- Divides a gas filter's housing into a dusty side below and a clean side above, and holds the filter elements.
- Housing: a shell below, 324 mm outside with a 4.6 mm wall; a dished head above, 324 mm outside with a 4 mm wall. The part sits between their ends, on the same axis.
- Seven elements hang from it, each 70 mm in diameter and 720 mm long. Each has a neck 50 mm in diameter that rises 14 mm above its shoulder. Gas must reach every element from all round.
- Pressure: 14 bar design on both sides. Worst difference, with clogged elements: 1 bar upward, or 0.1 x π/4 x 314.8² = 7.8 kN.
- Nitrogen at 20 °C, purified to 1 ppb; no path may lead past the elements.
- Production: 20 a year.

Any leak round an element lets dust into the clean gas, so everything here is welded and the sheet is shaped for that. It is a 12 mm disc of 316L, cut by laser and electropolished.

Its diameter is the housing's 324 mm. Shell and head are welded to it from outside, and no joint has to be made inside a closed vessel.

One hole is in the middle and six are on a 200 mm circle. Neighbours are then 100 mm apart, which leaves 30 mm between elements and 22 mm to the shell for the gas. The 50.3 mm holes fit the necks closely, and each neck stands 2 mm proud as an edge to weld.

At 1 bar a plain disc sees 1.24 x 0.1 x 157² / 12² = 21 MPa. Half the metal is left between holes, so 43 MPa. At 6 mm it would be four times that, about the yield point of 316L.

The model, in FreeCAD:

```python
"""Tube sheet. Welded between the shell and the upper head."""

import FreeCAD as App
import Part
from FreeCAD import Vector
from math import cos, radians, sin

FILTER_D = 324
ELEMENT_NECK = 50
ELEMENT_R = 100
TUBE_SHEET_T = 12


def circle(d, count):
    return [(d / 2 * cos(radians(360 * (k + 0.5) / count)), d / 2 * sin(radians(360 * (k + 0.5) / count))) for k in range(count)]


ELEMENT_AT = [(0, 0), *circle(2 * ELEMENT_R, 6)]
d = FILTER_D
t = TUBE_SHEET_T

sheet = Part.makeCylinder(d / 2, t)
holes = [Part.makeCylinder((ELEMENT_NECK + 0.3) / 2, t + 2, Vector(x, y, -1)) for x, y in ELEMENT_AT]

result = sheet.cut(holes)
Part.show(result)
```
